- Limits the handle of a busway plug-in unit to a 45° swing, and lengthens the bearing of its hub.
- It sits on the underside of a 1.5 mm steel cover. Datum: the handle's axis and that underside.
- Hub: a 30 mm journal, which turns in a 30.3 mm hole in the cover and reaches 3.25 mm below it.
- Arm: 4 mm thick, its top face 3.25 mm below the cover. Its tail is 20 mm wide and reaches 38 mm from the axis. It must stop 22.5° either side of its middle position.
- Load: 150 N on the handle at 135 mm, so 20.25 Nm, either way.
- Room from the axis: 35 mm toward the tail, 31 mm away from it, 60 mm to each side.
- Dry indoor use; 3,000 a year.

The stops must take 20.25 Nm beneath a thin cover. A 3 mm plate of S235 is therefore laser-cut, bent, spot-welded under the cover and powder coated. Its 30.3 mm hole raises the hub's bearing length from 1.5 to 4.5 mm.

One edge turns down 15 mm, past the tail's full thickness. A notch in it gives both stops. At 30 mm from the axis, the turned tail reaches 10/cos 22.5° + 30 × tan 22.5° = 23.25 mm aside, so the notch is 46.5 mm wide.

The tail touches 36.6 mm along its length, with 20.25/0.0366 = 553 N. Most of that acts along the flange, which is its stiff direction.

The notch also runs 7 mm back from the flange's outer face, through the whole bend. Otherwise the bend's inside radius would foul the tail, which passes only 0.25 mm below the plate.

CAD program (FreeCAD, mm):

```python
"""Stop plate."""

import math
import FreeCAD as App
import Part
from FreeCAD import Vector


def swung(edge, reach, angle):
    """How far aside a lever's edge stands at this reach, once it has turned."""
    return edge / math.cos(math.radians(angle)) + reach * math.tan(math.radians(angle))


LEVER = 3
RUNNING = 0.3
HANDLE_SWING = 45
JOURNAL = 30
ARM_TAIL = 20
ARM_STOP = 30


def section(t, back, front, bottom, y):
    """Bent sheet seen on edge; the inside radius is one thickness."""
    cx, cz = front - 2 * t, -2 * t
    s = math.sqrt(0.5)

    def at(x, z):
        return Vector(x, y, z)

    edges = [
        Part.LineSegment(at(back, 0), at(cx, 0)),
        Part.Arc(at(cx, 0), at(cx + 2 * t * s, cz + 2 * t * s), at(front, cz)),
        Part.LineSegment(at(front, cz), at(front, bottom)),
        Part.LineSegment(at(front, bottom), at(front - t, bottom)),
        Part.LineSegment(at(front - t, bottom), at(front - t, cz)),
        Part.Arc(at(front - t, cz), at(cx + t * s, cz + t * s), at(cx, -t)),
        Part.LineSegment(at(cx, -t), at(back, -t)),
        Part.LineSegment(at(back, -t), at(back, 0)),
    ]
    return Part.Face(Part.Wire([e.toShape() for e in edges]))


width = 114
gap = 2 * swung(ARM_TAIL / 2, ARM_STOP, HANDLE_SWING / 2)

plate = section(LEVER, -26, ARM_STOP, -15, -width / 2).extrude(Vector(0, width, 0))

# The notch and the hole run past the sheet's faces
notch = Part.makeBox(7 + 1, gap, 15 + 2, Vector(ARM_STOP - 7, -gap / 2, -15 - 1))
hole = Part.makeCylinder((JOURNAL + RUNNING) / 2, LEVER + 2, Vector(0, 0, -LEVER - 1))

result = plate.cut(notch).cut(hole)
Part.show(result)
```
